We need the rod of a dry piston pump. It has no wrist pin, so the piston is rigid with it and rocks 6.6 degrees each way in a 40 mm bore.

Datum is the centre of the big-end bearing, 22 mm outside and 7 mm wide, on a crank of 7 mm throw at 1450 rpm. The crank's web is 5.3 mm behind the bearing's mid-plane. At 57.4 mm above the datum a flat face carries a seal ring, 30 mm inside and 39.6 mm outside. The ring's lip touches the bore 3.8 mm higher.

A plate clamps the ring with a central M4 screw that reaches 7.7 mm into the rod. An M3 reed screw sits 10.5 mm from the centre, along the crank axis, and reaches 5.4 mm. Opposite it, also at 10.5 mm, air must pass up through a 5 mm port. Peak air pressure is 4 bar. We build 50,000 a year.

At 4 bar the bore puts 503 N on the rod. An A380 die casting carries this easily: the blade's narrowest part has about 61 mm², so the stress is 8 MPa. Low weight matters more, since the piston end shakes the machine.

The piston disc is 38 mm across. Its lower rim lies 6.8 mm below the lip, so at full tilt it swings outwards and still clears the bore by about 0.4 mm. The disc thickens from 3 mm at the rim towards the stem, which gives the M3 screw about 4.5 mm of thread.

The eye is 29 mm across and 9 mm wide, and clears the crank web by 0.8 mm. A 1 mm lip on that side locates the bearing, which is glued into a 22.03 mm bore. The casting parts across the eye. The bore is machined first and the piston face is cut from it, so that the face stays parallel to the bore's axis.

CAD program (FreeCAD, mm):

```python
"""Rod."""

import math

import FreeCAD as App
import Part
from FreeCAD import Vector

M3 = (3, 0.5)
M4 = (4, 0.7)
STOCK = 0.5
DECK_Z = 70
BIG_END = (8, 22, 7)
THROW = 7
BORE = 40
TOP_GAP = 0.8
CUP_T = 0.8
CROWN_T = 4
PISTON_D = 38
EYE_D = 29
EYE_BORE = 22.03
EYE_W = 9
INLET_D = 5
REED_Y = 10.5
PISTON_TAP = 9.5
ROD_L = DECK_Z - TOP_GAP - CROWN_T - CUP_T - THROW
Y, Z = Vector(0, 1, 0), Vector(0, 0, 1)


def outline(corners, y=0, inset=0):
    """A wire at y through corners (u, v) or (u, v, radius).

    An inset draws a counterclockwise outline in and widens its hollow rounds.
    """
    points = [Vector(c[0], y, c[1]) for c in corners]
    rounds = []
    for i, (u, v, *radius) in enumerate(corners):
        a = (points[i] - points[i - 1]).normalize()
        b = (points[(i + 1) % len(points)] - points[i]).normalize()
        side_a, side_b = Vector(-a.z, 0, a.x), Vector(-b.z, 0, b.x)
        corner = points[i] + (side_a + side_b) * (inset / (1 + side_a.dot(side_b)))
        if radius:
            r = radius[0] + inset
            half = a.getAngle(b) / 2
            reach = r * math.tan(half)
            middle = corner + (b - a).normalize() * (r / math.cos(half) - r)
            rounds.append((corner - a * reach, middle, corner + b * reach))
        else:
            rounds.append((corner,))
    edges = []
    for i, stops in enumerate(rounds):
        edges.append(Part.LineSegment(rounds[i - 1][-1], stops[0]).toShape())
        if len(stops) == 3:
            edges.append(Part.Arc(*stops).toShape())
    return Part.Wire(edges)


def cone(at, way, d, length, taper=0):
    """A round of diameter d at a point, which narrows by its taper along way."""
    if not taper:
        return Part.makeCylinder(d / 2, length, Vector(*at), way)
    end = d / 2 - length * math.tan(math.radians(taper))
    return Part.makeCone(d / 2, end, length, Vector(*at), way)


def rod_casting():
    """Origin at the big end; the die parts at y = 0."""
    crown = Part.Face(outline([
        (0, ROD_L + STOCK),
        (PISTON_D / 2, ROD_L + STOCK),
        (PISTON_D / 2, ROD_L - 3, 1),
        (5, ROD_L - 5.5, 2),
        (4.5, ROD_L - 16, 2),
        (0, ROD_L - 18),
    ])).revolve(Vector(0, 0, 0), Z, 360)
    web_corners = [
        (-7.5, 10),
        (7.5, 10),
        (5.5, ROD_L - 15, 20),
        (11, ROD_L - 3),
        (-11, ROD_L - 3),
        (-5.5, ROD_L - 15, 20),
    ]
    draft = math.tan(math.radians(4))
    web = Part.makeLoft([outline(web_corners, y, abs(y) * draft) for y in (-2.75, 0, 2.75)], True, True)
    eye = [cone((0, 0, 0), way, EYE_D, EYE_W / 2, 3) for way in (Y, Y * -1)]
    body = crown.multiFuse([web] + eye)
    return (
        body
        .cut(cone((0, -EYE_W / 2, 0), Y, BIG_END[1] - 0.8, EYE_W / 2 + BIG_END[2] / 2 - STOCK, 3))
        .cut(cone((0, EYE_W / 2, 0), Y * -1, 18.5, 2, 3))
        .cut(cone((0, 0, ROD_L + STOCK), Z * -1, 3.1, PISTON_TAP, 2))
    )


result = (
    rod_casting()
    .cut(cone((0, 0, ROD_L), Z, BORE, 1))
    .cut(cone((0, BIG_END[2] / 2, 0), Y * -1, EYE_BORE, EYE_W))
    .cut(cone((0, 0, ROD_L), Z * -1, M4[0], PISTON_TAP))
    .cut(cone((0, 0, ROD_L), Z * -1, M4[0] - M4[1], PISTON_TAP + 2.5 * M4[1]))
    .cut(cone((0, REED_Y, ROD_L), Z * -1, INLET_D, 8))
    .cut(cone((0, -REED_Y, ROD_L), Z * -1, M3[0], 8))
    .removeSplitter()
)
Part.show(result)
```
